- Takes the drive from a small motor and passes it to an intermediate shaft, in an open gearbox on a race car. The shaft must turn at a third of motor speed.
- Mates with a brass pinion on the motor: 12 teeth, module 0.5, 20°, profile shift +0.3, 4.5 mm wide, axes 12 mm apart.
- Sits on a knurled brass shank of 4.5 mm, against a shoulder. The shank runs 5.8 mm beyond that shoulder, and a wall stands 0.2 mm past its end.
- Flat walls lie 10 mm above and below the shaft's axis.
- Motor: 8,300 rpm running, 6.8 mN m at stall.
- Should run quietly without grease. Two needed each year.

A third of the speed from 12 teeth means 36 teeth. The pinion is shifted by +0.3, so this gear takes −0.3 to keep the axes at 12 mm. Its tips are then 18.7 mm across, 0.65 mm clear of the walls.

Acetal runs dry and quietly on brass. I turn a blank and hob it. At stall the tooth carries 6.8 / 3 = 2.3 N; over a 3 mm face that is about 4 MPa at the root, so nothing wider is needed. The 4.5 mm pinion overlaps it by 0.75 mm each side when centred, which allows for end float.

The gear is a plain disc. Its bore is 4.42 mm, 0.08 mm under the shank, so the knurl bites into the plastic and carries the torque without a key or screw. About 6 mm of solid acetal between bore and tooth roots holds that press. A 0.3 mm lead-in at both ends starts it straight, either way round.

CAD program (FreeCAD, mm):

```python
"""Lay gear."""

import FreeCAD as App
import Part
from FreeCAD import Vector
from math import acos, cos, pi, radians, sin, tan

UP = Vector(0, 0, 1)
LEAD_IN = 0.3
MODULE, PINION_TEETH, GEAR_TEETH, SHIFT, BACKLASH = 0.5, 12, 36, 0.3, 0.04
GEAR_W = 3
LAY_SHANK_D = 4.5
LAY_GEAR_BORE = LAY_SHANK_D - 0.08


def lead_ins(d, *places):
    """The chamfer at the mouth of a bore, down from each place."""
    tool = Part.makeCone(d / 2, d / 2 + LEAD_IN, LEAD_IN, Vector(0, 0, -LEAD_IN))
    return [tool.transformed(place.toMatrix()) for place in places]


def both_ends(length):
    return (
        App.Placement(Vector(0, 0, length), App.Rotation()),
        App.Placement(Vector(0, 0, 0), App.Rotation(Vector(1, 0, 0), 180)),
    )


def tip_d(teeth):
    return MODULE * (teeth + 2 + 2 * shift(teeth))


def shift(teeth):
    return SHIFT if teeth == PINION_TEETH else -SHIFT


def gear(teeth):
    """Involute teeth of 20 degrees, the first on +x."""
    angle, pitch_r, tip = radians(20), MODULE * teeth / 2, tip_d(teeth) / 2
    base, root = pitch_r * cos(angle), tip - 2.25 * MODULE
    half = (MODULE * (pi / 2 + 2 * shift(teeth) * tan(angle)) - BACKLASH) / (2 * pitch_r) + tan(angle) - angle
    start = max(base, root)

    def flank(r, tooth, side):
        roll = acos(base / max(r, base))
        turn = 2 * pi * tooth / teeth + side * (half - tan(roll) + roll)
        return Vector(r * cos(turn), r * sin(turn), 0)

    edges = []
    for k in range(teeth):
        if root < base:
            edges.append(Part.LineSegment(flank(root, k, -1), flank(base, k, -1)).toShape())
        edges.append(Part.Arc(*[flank(r, k, -1) for r in (start, (start + tip) / 2, tip)]).toShape())
        edges.append(Part.LineSegment(flank(tip, k, -1), flank(tip, k, 1)).toShape())
        edges.append(Part.Arc(*[flank(r, k, 1) for r in (tip, (start + tip) / 2, start)]).toShape())
        if root < base:
            edges.append(Part.LineSegment(flank(base, k, 1), flank(root, k, 1)).toShape())
        edges.append(Part.LineSegment(flank(root, k, 1), flank(root, (k + 1) % teeth, -1)).toShape())
    return Part.Face(Part.Wire(edges))


def make_lay_gear():
    wheel = gear(GEAR_TEETH).extrude(UP * GEAR_W)
    wheel = wheel.cut(Part.makeCylinder(LAY_GEAR_BORE / 2, GEAR_W))  # pressed on the knurl of the lay pinion's shank
    for tool in lead_ins(LAY_GEAR_BORE, *both_ends(GEAR_W)):
        wheel = wheel.cut(tool)
    return wheel


result = make_lay_gear()
Part.show(result)
```
